This pin is the removable half of a bicycle cable lock and slides into a tube with a 7.5 mm bore, bevelled at 45° to 8.7 mm at the mouth, and a 4.3 mm wide slot, 42 mm deep. Measured inward from the tube's mouth, where the pin must stop, four 3 mm thick locking rings begin at 11.5, 19, 26.5 and 34 mm. They turn on a 12 mm bore, and each has a gate 4.9 mm wide that reaches 8.2 mm from the axis; any one ring turned off its gate must hold a 1 kN pull. A reset collar with a 5.2 mm passage, lying 5.7 to 11.5 mm in, must be unable to turn while the pin is home. Outside the mouth the pin holds a steel rope of up to 5.35 mm by a ferrule 10 mm long and 8 mm across, crimped in place. The rope leaves at 47° from a point 5.5 mm outside the mouth, toward the side opposite the slot. Used outdoors; 100,000 a year.

One ring may take the whole pull, so each ring needs its own tooth. The pin is die cast in zinc with the teeth on the parting line, which keeps their faces square, then drilled for the rope and coated.

A 7.3 mm rod runs in the bore, and a 4 mm keel in the slot stops it turning. Gaps 3.7 mm long leave 0.35 mm on each side of a ring. Their floor, 5.8 mm from the axis, clears the 6 mm ring radius. The teeth are 3.8 mm long, so 1 kN shears their roots at 1,000/15.2 = 66 MPa. A fifth, longer tooth stands in the collar's passage and blocks the collar.

An 18 mm flange stops the pin at the mouth. Behind it a 15 mm cradle bends through 47°. Its window, 11 x 8.2 mm, admits the ferrule and the crimping jaws, and a 3.5 mm end wall with a 5.5 mm hole takes the pull.

CAD program (FreeCAD, mm):

```python
"""Lock pin."""

import math

import FreeCAD as App
import Part
from FreeCAD import Vector

DIALS = 4
PITCH = 7.5
STACK = DIALS * PITCH / 2  # from the middle of the lock to each end of the dials
CELLS = [-STACK + PITCH * i for i in range(DIALS)]  # where each set of disc, ring and dial begins
ROD_D = 7.3
TOOTH_W, TOOTH_TOP, TOOTH_GAP, KEEL_TOP = 4, 7.9, 0.35, 5.8  # a gap lies on each side of a gate ring
RING_T = 3
DISC_T = PITCH - RING_T
CAM_T = 1.5
CAM_POST = 3
COLLAR_WEB = 1.3
COLLAR_L = CAM_T + CAM_POST + COLLAR_WEB
END_L = 5.7
FLANGE_X = STACK + COLLAR_L + END_L  # the tube's mouth, where the flange stops, from the middle of the lock
CORNER_X = 32
BEND = 47
ROPE_HOLE = 5.5
CRADLE_D, CRADLE_L, CRADLE_BEND_R, WALL_T = 15, 18.5, 10, 3.5
WINDOW_W, WINDOW_L, RELIEF_D, RELIEF_AT = 8.2, 11, 5, (32, -1.5)
FLANGE_D, FLANGE_T, DRAFT, CORE_DRAFT = 18, 2.5, 1.2, 2.5
SEAT_AT = CRADLE_L - WALL_T  # where the ferrule bears, along the tail

X, Z = Vector(1, 0, 0), Vector(0, 0, 1)


def tail(distance):
    """The placement with its X axis along the tail, at a distance from the corner."""
    c, s = math.cos(math.radians(BEND)), math.sin(math.radians(BEND))
    return App.Placement(Vector(CORNER_X + distance * c, distance * s, 0), App.Rotation(Z, BEND))


def rounded_rectangle(length, width, radius):
    """A rectangular wire about the origin, with rounded corners."""
    x, y = length / 2 - radius, width / 2 - radius
    corners = [(x, y), (-x, y), (-x, -y), (x, -y)]
    arcs = [
        Part.makeCircle(radius, Vector(cx, cy, 0), Z, 90 * i, 90 * (i + 1))
        for i, (cx, cy) in enumerate(corners)
    ]
    edges = []
    for i, arc in enumerate(arcs):
        edges += [Part.makeLine(arcs[i - 1].Vertexes[-1].Point, arc.Vertexes[0].Point), arc]
    return Part.Wire(edges)


def rib(placement, diameter, thickness):
    """A round rib whose faces have draft from the parting."""
    h = diameter / 2 + 1
    inset = h * math.tan(math.radians(DRAFT))
    outline = [
        (0, 0), (inset, h), (thickness - inset, h),
        (thickness, 0), (thickness - inset, -h), (inset, -h), (0, 0),
    ]
    slab = Part.Face(Part.makePolygon([Vector(x, -h, z) for x, z in outline])).extrude(Vector(0, 2 * h, 0))
    body = Part.makeCylinder(diameter / 2, thickness, Vector(0, 0, 0), X).common(slab)
    body.Placement = placement
    return body


def terminal(drilled=True):
    # Flange and a cradle that traps the ferrule
    tangent = CRADLE_BEND_R * math.tan(math.radians(BEND / 2))
    start = Vector(FLANGE_X + 1, 0, 0)
    path = Part.Wire([
        Part.makeLine(start, Vector(CORNER_X - tangent, 0, 0)),
        Part.makeCircle(CRADLE_BEND_R, Vector(CORNER_X - tangent, CRADLE_BEND_R, 0), Z, 270, 270 + BEND),
        Part.makeLine(tail(tangent).Base, tail(CRADLE_L - 1).Base),
    ])
    section = Part.Wire([Part.makeCircle(CRADLE_D / 2, start, X)])
    end = (
        path.makePipeShell([section], True, False)
        .fuse(rib(App.Placement(Vector(FLANGE_X, 0, 0), App.Rotation()), FLANGE_D, FLANGE_T))
        .fuse(rib(tail(SEAT_AT + 1), CRADLE_D + 0.3, WALL_T - 1))
    )
    # The crimping jaws reach the ferrule through the window; a cored hole thins the elbow
    growth = CRADLE_D * math.tan(math.radians(CORE_DRAFT))
    bottom = rounded_rectangle(WINDOW_L, WINDOW_W, 0.3)
    top = rounded_rectangle(WINDOW_L + 2 * growth, WINDOW_W + 2 * growth, 0.3 + growth)
    top.translate(Vector(0, 0, CRADLE_D))
    window = Part.makeLoft([bottom, top], True, True)
    windows = [window, window.mirror(Vector(0, 0, 0), Z)]
    for core in windows:
        core.Placement = tail(SEAT_AT - WINDOW_L / 2)
    relief = Part.makeCone(RELIEF_D / 2, RELIEF_D / 2 + growth, CRADLE_D, Vector(*RELIEF_AT, 0))
    reliefs = [relief, relief.mirror(Vector(0, 0, 0), Z)]
    for core in windows + reliefs:
        end = end.cut(core)
    if drilled:
        mouth = tail(CRADLE_L)
        end = end.cut(Part.makeCylinder(ROPE_HOLE / 2, WALL_T + 1, mouth.Base, mouth.Rotation.multVec(-X)))
    return end


drilled = True

tip, root = CELLS[0] + TOOTH_GAP, FLANGE_X + 1

# Rod with a chamfered tip and a cone at its root
r = ROD_D / 2
profile = [
    (tip, 0), (root, 0), (root, r + 1.4), (FLANGE_X - 0.4, r), (tip + 0.8, r), (tip, r - 0.8), (tip, 0),
]
rod = Part.Face(Part.makePolygon([Vector(x, y, 0) for x, y in profile])).revolve(Vector(0, 0, 0), X, 360)

# Keel, with a lead-in that lines up the gates
keel = Part.makeBox(root - tip, TOOTH_TOP, TOOTH_W, Vector(tip, -TOOTH_TOP, -TOOTH_W / 2))
lead_in = [e for e in keel.Edges if e.BoundBox.XMax < tip + 0.01 and e.BoundBox.YLength > 1]
keel = keel.makeChamfer(0.4, lead_in)

# A gap for each gate ring leaves four teeth, and a long one that blocks the reset collar
gaps = []
for x in CELLS:
    outline = rounded_rectangle(RING_T + 2 * TOOTH_GAP, TOOTH_TOP, 0.2)
    outline.translate(Vector(x + DISC_T + RING_T / 2, KEEL_TOP + TOOTH_TOP / 2, 0))
    gaps.append(Part.Face(outline).revolve(Vector(0, 0, 0), X, 360))

result = rod.fuse(keel).cut(gaps).fuse(terminal(drilled)).removeSplitter()
Part.show(result)
```
